One finger of a robot's gripper needs a carrier that joins it to a sliding rack and keeps it from rocking.

Datum: x = 0 at the finger's middle, y = 0 on the hand's axis, z = 0 on the rack's top.

- Rack: under y = 3.5 to 16, M2.5 threads at (−4.9, 8.4) and (1.2, 8.4). It slides along x on a rod at y = 12.5, z = −3.65.
- A second rack, moving the opposite way, lies under y < −3.5 at the same height.
- Fixed shelf: z = 0.28, y = −17.2 to −20. Fixed cover: underside z = 3.7, window y = ±5.75.
- With the gripper shut, the opposing jaw lies beyond a line from (−5.8, −12) through (−5.8, −4.5) to (−13.5, 19.5).
- With the gripper open, fixed walls stand at x = 4.75, and over the shelf at x = 3.5.
- Finger: seats on an upright 8 mm wide, y = −5 to 2, top at z = 25.6; M2 screws from +y at z = 13.6 and 22.6.
- Loads at z = 54: 64 N along x, 50 N along y.
- 50 a year.

A sideways knock turns the jaw about its single rod, so the foot reaches across the hand to a heel on the fixed shelf. About 31 mm from the rod, the heel sees some 94 N. The foot is then stressed to about 70 MPa beside the upright, which 7075-T6 takes easily at this thickness.

The heel runs between shelf and cover with 0.04 mm of play in all. At the grip that lets the finger rock by less than 0.1 mm, before the rod's own play.

I mill foot and upright from one piece, as a joint here would add play. The foot is 3.68 mm thick. Its underside is relieved by 0.3 mm over the opposite rack, and its top by as much round the screw heads, so only the heel's side runs close to fixed parts.

The foot's slanted edge follows the opposing jaw at about half a millimetre when shut. The upright is 8 × 7 mm; peak grip bends it to about 43 MPa at its root.

The part in CadQuery (millimetres):

```python
"""Upper jaw. The rack's top, the brief's z = 0, lies here at z = 52.4; x and y are the brief's."""

import cadquery as cq

FINGER_THICK = 8
FINGER_HEIGHT = 10
TONGUE, TANG_END, FINGER_SCREW_Z = 3, 78, (66, 75)
GUIDE_D = 54
GUIDE_TOP = 56.1
RACK_TOP = 52.4
JAW_STEP_Y, JAW_RELIEF = (3, 5.5), 0.3  # a jaw's foot is relieved over the other rack, and under the cover round its screws
HEEL_Y, HEEL_PLAY = -19.5, 0.04  # its heel runs between a shelf of the guide and the cover, 32 from the rod, so that a fingertip rocks under 0.2
JAW_FOOT_TOP, JAW_SCREWS = GUIDE_TOP - HEEL_PLAY / 2, ((-4.9, 8.4), (1.2, 8.4))
CLEAR = {1.6: 1.8, 2: 2.4, 2.5: 2.9, 3: 3.4, 4: 4.5, 5: 5.5}
SUNK_CONE = {2: 4.4, 2.5: 5.5, 4: 8.4}  # across the cone, carried on to the head's top; the head is 1.2, 1.5 and 2.2 high
JAW_HOLES = [(x, y, JAW_FOOT_TOP - JAW_RELIEF - 0.05) for x, y in JAW_SCREWS]


def countersink(size, depth):
    """The origin is the top of the screw's head. The cone runs out in the surface."""
    cone, hole = SUNK_CONE[size], CLEAR[size]
    mouth = cone + 0.5
    return (
        cq.Workplane("XZ")
        .polyline([
            (0, -depth),
            (hole / 2, -depth),
            (hole / 2, (hole - cone) / 2),
            (mouth / 2, (mouth - cone) / 2),
            (mouth / 2, 2),
            (0, 2),
        ])
        .close()
        .revolve(360, (0, 0), (0, 1))
    )


JAW_FOOT = [(2, HEEL_Y), (4.5, -10), (4.5, 12), (-8.2, 12), (-8.2, 4.5), (-0.5, HEEL_Y)]
TANG_TOP = FINGER_HEIGHT / 2 - TONGUE

foot = (
    cq.Workplane("XY", origin=(0, 0, RACK_TOP))
    .polyline(JAW_FOOT)
    .close()
    .extrude(JAW_FOOT_TOP - RACK_TOP)
)
rack_relief = cq.Workplane("XY", origin=(0, JAW_STEP_Y[0] - GUIDE_D, RACK_TOP)).box(
    GUIDE_D, GUIDE_D, JAW_RELIEF, centered=(True, False, False)
)
cover_relief = cq.Workplane("XY", origin=(0, JAW_STEP_Y[1], JAW_FOOT_TOP - JAW_RELIEF)).box(
    GUIDE_D, GUIDE_D, JAW_RELIEF, centered=(True, False, False)
)
tang = cq.Workplane("XY", origin=(0, -TONGUE / 2, JAW_FOOT_TOP)).box(
    FINGER_THICK, FINGER_HEIGHT - TONGUE, TANG_END - JAW_FOOT_TOP, centered=(True, True, False)
)
tang_threads = (
    cq.Workplane("XZ", origin=(0, TANG_TOP, 0))
    .pushPoints([(0, z) for z in FINGER_SCREW_Z])
    .circle(2 / 2)
    .extrude(FINGER_HEIGHT - TONGUE)
)

part = foot.cut(rack_relief).cut(cover_relief).union(tang)
for place in JAW_HOLES:
    part = part.cut(countersink(2.5, 4).translate(place))

result = part.cut(tang_threads)
```
